A drone's flight controller holds its gyros, so it must move with the frame and not shake on its own. Its case is 96 mm wide and 54 mm deep, weighs 160 g and has M3 threads in its base at 42 mm to each side and 20 mm fore and aft of its centre. The nearest stiff part is a cross beam 16 mm wide, with a flat top and two M4 threads 38 mm to each side of the middle. The case's centre must sit 46 mm behind the beam's centre line, with its base just above the beam's top. The two-bladed rotors turn at up to 2,600 rpm and shake the frame at up to 87 Hz. The place is covered but damp. We build 400 a year.

The controller hangs off one side of the beam, so stiffness sets the thickness. Its centre is 38 mm from the beam's edge. A plate 96 mm wide and 3 mm thick bends there by 1 mm for about 860 N, which with 160 g puts the first resonance near 350 Hz, four times the rotors' 87 Hz.

A flat plate is enough, so I cut it by laser from 5052 sheet, with no bends, and anodise it. It is as wide as the case and runs from the beam's front edge to the case's rear edge, 81 mm, with 5 mm corners.

Two 4.5 mm holes take the beam's screws and four 3.4 mm holes the case's. The case is screwed on from below first, and the plate then goes onto the beam as one unit.

The model, in FreeCAD:

```python
"""Controller tray. The nose points to -y. The origin is midway across, 352 mm behind the beam's centre line, and z = 0 is the beam's top."""

import FreeCAD as App
import Part
from FreeCAD import Vector

FRONT = -1
REAR = 1
CLEAR = {3: 3.4, 4: 4.5, 5: 5.5, 6: 6.6, 8: 9}
BEAM_Y = {FRONT: -352, REAR: 322}
BEAM_T = 16
BEAM_TOP_SCREWS = (38, 100, 114)
CONTROLLER_Y, CONTROLLER_SCREW, CONTROLLER_CASE, TRAY_T = -306, (42, 20), (96, 54, 22), 3.04
BOTH = (1, -1)

CONTROLLER_SCREWS = [(a * CONTROLLER_SCREW[0], CONTROLLER_Y + b * CONTROLLER_SCREW[1]) for a in BOTH for b in BOTH]
TRAY_SCREWS = [(s * BEAM_TOP_SCREWS[0], BEAM_Y[FRONT]) for s in BOTH]
TRAY_HOLES = [(CLEAR[thread], *at) for thread, screws in ((4, TRAY_SCREWS), (3, CONTROLLER_SCREWS)) for at in screws]

wide, deep, _ = CONTROLLER_CASE
front = BEAM_Y[FRONT] - BEAM_T / 2
rear = CONTROLLER_Y + deep / 2

tray = Part.makeBox(wide, rear - front, TRAY_T, Vector(-wide / 2, front, 0))
tray = tray.makeFillet(5, [e for e in tray.Edges if e.BoundBox.ZLength > TRAY_T / 2])
tray = tray.cut([Part.makeCylinder(d / 2, TRAY_T + 2, Vector(x, y, -1)) for d, x, y in TRAY_HOLES])

result = tray
Part.show(result)
```
